Each of four stern thrusters hangs on one strut between its bearing housing and a foot plate. The strut stands in the stream just ahead of the propeller. Distances are radial from the shaft and, along it, ahead of the duct's mouth, in mm.

- Housing: a flat at radius 53, 29 wide, on a barrel 110 across. Its motor flange, 150 square, has its near face 70 ahead.
- Foot plate: face at radius 260, reaching from 4 to 154 ahead.
- Duct mounting pad: 20 wide at radius 238, curved, from 0 to 20 ahead. The strut holds it.
- The hull skin is slotted 46 wide round the strut.
- Thrust: 4 kN either way. The thruster weighs about 37 kg and sees 3 g sideways when the vehicle is lifted.
- Sea water. Four a year.

I mill the strut from 40 mm 6061-T6 plate, which welds to housing and foot and leaves 3 mm a side in the skin's slot. It is thicker than the housing's flat is wide, so its long sides stand up to 1.8 mm off the barrel, and the weld fills that gap. At the foot its back edge stands 2 mm past the plate, and the weld goes round the plate's edge there. The long edges are rounded at 19 mm, almost a half circle, so the wake that reaches the propeller has no sharp corner behind it.

The strut widens from 58 at the housing to 133 at the foot, as the bending moment grows. Its front edge starts 60 ahead of the duct and slopes, so that it passes the motor flange's corner with 2 mm to spare.

A rebate 22 wide at radius 238 seats the duct's pad, with room for its curve. That is the weakest section against thrust: 4 kN × 227 mm over 103 × 40, with one end rounded, makes 15 MPa. Sideways, 1.1 kN at 227 makes 10 MPa there. Stiffness is what this thickness buys.

CAD program (build123d, mm):

```python
"""Pylon. x out from the shaft, y aft from the duct's mouth, so that what lies ahead is negative; z across the strut."""

from build123d import *

HEAVY, PLATE = 20, 12
STERN_RISE = 282
STERN = dict(outer=252.5, bore=213, length=208, bolts=238, tip=210, lip=10, edge=4)
HOUSING_FLAT = 53
VANE_ROOT = 62
VANE_BACK = 2
PYLON_FOOT, PYLON_T, PYLON_ROUND = 135, 40, 19
SHOE_HALF = 10


def shape(points, mode=Mode.ADD, radius=0):
    """A polygon, with all its corners rounded if a radius is given."""
    area = sum(a[0] * b[1] - a[1] * b[0] for a, b in zip(points, [*points[1:], points[0]]))
    with BuildSketch() as outline:
        Polygon(*(points if area > 0 else points[::-1]), align=None)
        if radius:
            fillet(outline.vertices(), radius)
    add(outline.sketch, mode=mode)


PYLON_REACH = STERN_RISE - HEAVY / 2 - PLATE
reach = PYLON_REACH
nose = PYLON_FOOT
shoe = STERN["bolts"]
thick = PYLON_T
radius = PYLON_ROUND

with BuildPart() as strut:
    with BuildSketch():
        shape([(HOUSING_FLAT, -VANE_BACK), (HOUSING_FLAT, -VANE_ROOT + 2 * (nose > VANE_ROOT)), (reach, -nose), (reach, -VANE_BACK)])
    extrude(amount=thick / 2, both=True)
    fillet(strut.edges().filter_by(lambda e: e.bounding_box().size.X > 100), radius)
    with Locations((shoe, 0, 0)):
        Box(2 * SHOE_HALF + 2, 2 * HEAVY, 2 * thick, mode=Mode.SUBTRACT)

result = strut.part
```
